- Needed: 240 a year, to fill the long side of a welded machine stand and tie its two horizontal tubes together.
- Datum: the outer faces of the tubes. They are steel box tubes, 50 mm deep, with 5 mm corner radii, one above the other and 150 mm apart.
- The legs at the two ends leave 1,960 mm between them.
- A 25 mm square post stands midway, its front face 20 mm behind the datum.
- The panel must not stand out beyond the tubes. It is joined from inside, out of sight, and painted with the stand.
- It takes knocks from knees and trolleys.

A flat sheet would offer only its raw edge to the tubes. Folding a lip along top and bottom stiffens the long edges and gives a face to weld from behind. The panel is 1.5 mm DC01, which folds and welds well, laser cut and bent on the brake.

The post limits the lips. With the face set back 1 mm, an 18 mm lip ends 19 mm behind the datum, 1 mm clear of the post. A weld bead across the post's front would foul the lip, so the post is welded to the tubes at its sides and back only. The bend's outside radius is 4.5 mm, so the lip's flat starts 5.5 mm in, just past the tube's rounded corner, and lies against flat metal.

The panel is 150 mm high to touch both tubes. It is 1,950 mm long, which leaves 5 mm at each leg for the frame's tolerance and the leg welds.

The model, in build123d:

```python
"""Side panel, drawn lying on its outer face. That face is z = 0, 1 mm behind the datum, and the lips rise into the stand.

LOW_TUBE_Z, HIGH_TUBE_Z and PANEL_Z are heights in the stand, not in this model.
"""

import math
from build123d import *

UP = (0, 0, 1)
SIDES = (-1, 1)
ON_BASE = (Align.CENTER, Align.CENTER, Align.MIN)
STAND_L = 2200
TUBE_H = 120
SIDE_TUBE_L = STAND_L - 2 * TUBE_H
LOW_TUBE_Z, HIGH_TUBE_Z = 240, 510
PANEL_Z = LOW_TUBE_Z + TUBE_H / 2
PANEL_H = HIGH_TUBE_Z - TUBE_H / 2 - PANEL_Z
PANEL_T = 1.5
PANEL_LIP = 18
PANEL_GAP = 5
PANEL_R = 4.5


def flange(middle, length, out, rise, height, t, angle=90, radius=0):
    """Bends a flange of that outside height from a sheet's edge, with an outside radius of two thicknesses unless one is given.

    middle is the middle of the edge on the outer face; the sheet runs on toward out and folds toward rise.
    """
    turn, radius = math.radians(angle), radius or 2 * t
    straight = height - radius * math.tan(turn / 2)
    with BuildSketch(Plane(middle, x_dir=out, z_dir=Vector(out).cross(Vector(rise)))) as section:
        with BuildLine():
            outer = CenterArc((0, radius), radius, -90, angle)
            inner = CenterArc((0, radius), radius - t, -90, angle)
            leg = Vector(math.cos(turn), math.sin(turn)) * straight
            Polyline(outer @ 1, outer @ 1 + leg, inner @ 1 + leg, inner @ 1)
            Line(inner @ 0, outer @ 0)
        make_face()
    extrude(section.sketch, amount=length / 2, both=True)


length = SIDE_TUBE_L - 2 * PANEL_GAP
height = PANEL_H
lip = PANEL_LIP

with BuildPart() as sheet:
    Box(length, height - 2 * PANEL_R, PANEL_T, align=ON_BASE)
    for s in SIDES:
        flange((0, s * (height / 2 - PANEL_R), 0), length, (0, s, 0), UP, lip, PANEL_T, radius=PANEL_R)

result = sheet.part
```
